Design the housing for the spring that straightens a prosthetic knee. It hangs inside the shin. Measure down from the rim of the steel receiver above it.

The receiver's bore is 19 mm from 16.2 mm down, then threaded M20 x 1 from 39.5 mm to its end at 53.5 mm. Above 16.2 mm is the window in which the knee's pyramid tilts, so stay out of it. Below the receiver's end is the shin tube, 26 mm inside.

Inside the housing, from the top: a hardened steel piston 16.12 mm in diameter with a 14.2 mm nose, its shoulder at 18.2 mm; a spring 15 mm across, from 29 to 99 mm; and an M18 x 1 adjuster, 10 mm long, which should move about 4 mm either way. All three go in from below.

The spring pushes with 140 to 310 N at the adjuster's middle setting, and with up to 390 N when the adjuster is 4 mm further up. The piston moves down 8.4 mm at each step. With the knee off, nothing may fly out. Keep it light. 400 a year.

At its thinnest loaded section, the relief behind the outer thread, the housing is 18.6 mm outside, and its metal begins at 16.26 mm, under the bore's coating. That is 64 mm², so 390 N, with the adjuster 4 mm up, makes about 6 MPa. Aluminium 6061 is ample and light, and every feature is round, so it is turned from bar.

An M20 x 1 thread holds it in the receiver, and a 22 mm shoulder against the receiver's end fixes its height. Above the thread it slims to 18.7 mm to pass the 19 mm bore.

The bore is 16.2 mm, which gives the piston 0.08 mm of play. Bare 6061, at about 110 HV, is too soft for a hardened piston that rubs in it at every step: it would score and wear. So the bore is hard-anodised, to about 400 HV. It is turned to 16.23 mm and coated 0.03 mm thick. Half of the coating grows into the metal and half out of it, which brings the bore back to 16.2 mm. Both threads are masked. At the top a 14.5 mm lip lets the nose through but catches the shoulder after 0.6 mm, so the spring stays captive with the knee off. The M18 thread runs from 95 to 114 mm, which lets the adjuster go 4 mm up and 5 mm down.

The model, in FreeCAD:

```python
"""Spring housing. z runs down from the receiver's rim, so the model stands upside down."""

import FreeCAD as App
import Part
from FreeCAD import Vector

FINE = 1


def core(d, pitch):
    """The tap drill of a metric thread."""
    return round(d - pitch + 0.01, 1)


WINDOW_DEPTH = 16.2
RECEIVER_BORE = 19
RECEIVER_H = 18.5
SPIGOT_L = 35
RECEIVER_END = RECEIVER_H + SPIGOT_L
PISTON_Z = 17  # under the tube receiver's rim
ASSIST_SPRING = dict(wire=2.8, outer=15, active_coils=17, free_length=77, fitted_length=70)  # 20 N/mm: 1.75 Nm in the mean over the first 60 degrees
HOUSING_D, HOUSING_BORE, HOUSING_M, HOUSING_NECK, HOUSING_TOP = 22, 16.2, 20, 12, WINDOW_DEPTH + 0.2  # the bore is hard-anodised: turned to 16.23, and 16.2 once coated
LIP_D = 14.5
LIP_UNDER = HOUSING_TOP + 1.2
PISTON_L = 12
SPRING_Z = PISTON_Z + PISTON_L
ADJUSTER_D = 18
ADJUSTER_L = 10
ADJUSTER_Z = SPRING_Z + ASSIST_SPRING["fitted_length"]
HOUSING_THREAD, HOUSING_END = ADJUSTER_Z - 4, ADJUSTER_Z + ADJUSTER_L + 5
HOUSING_OUTSIDE = [(RECEIVER_BORE - 0.9, HOUSING_TOP), (RECEIVER_BORE - 0.3, HOUSING_TOP + 0.3), (RECEIVER_BORE - 0.3, RECEIVER_END - HOUSING_NECK), (HOUSING_M, RECEIVER_END - HOUSING_NECK + 0.65),
                   (HOUSING_M, RECEIVER_END), (HOUSING_D, RECEIVER_END), (HOUSING_D, HOUSING_END)]
HOUSING_INSIDE = [(LIP_D, HOUSING_TOP), (LIP_D, LIP_UNDER), (HOUSING_BORE - 0.2, LIP_UNDER), (HOUSING_BORE - 0.2, LIP_UNDER + 0.5), (HOUSING_BORE, LIP_UNDER + 0.5), (HOUSING_BORE, HOUSING_THREAD - 4),
                  (core(ADJUSTER_D, FINE), HOUSING_THREAD - 4), (core(ADJUSTER_D, FINE), HOUSING_THREAD), (ADJUSTER_D, HOUSING_THREAD), (ADJUSTER_D, HOUSING_END)]
HOUSING_RELIEF = (18.6, RECEIVER_END - 2, RECEIVER_END)


def revolved(points):
    """The solid of a closed section of (radius, z) points, turned about the z axis."""
    corners = [Vector(r, 0, z) for r, z in points]
    face = Part.Face(Part.makePolygon(corners + corners[:1]))
    return face.revolve(Vector(0, 0, 0), Vector(0, 0, 1), 360)


def turned(profile):
    """The solid of a turned profile of (diameter, z) points, closed along the axis."""
    points = [(d / 2, z) for d, z in profile]
    return revolved([(0, points[0][1])] + points + [(0, points[-1][1])])


def groove(d, z0, z1, outer):
    return revolved([(d / 2, z0), (outer / 2 + 1, z0), (outer / 2 + 1, z1), (d / 2, z1)])


housing = turned(HOUSING_OUTSIDE)
housing = housing.cut(groove(*HOUSING_RELIEF, HOUSING_M))
housing = housing.cut(turned(HOUSING_INSIDE)).removeSplitter()

result = housing
Part.show(result)
```
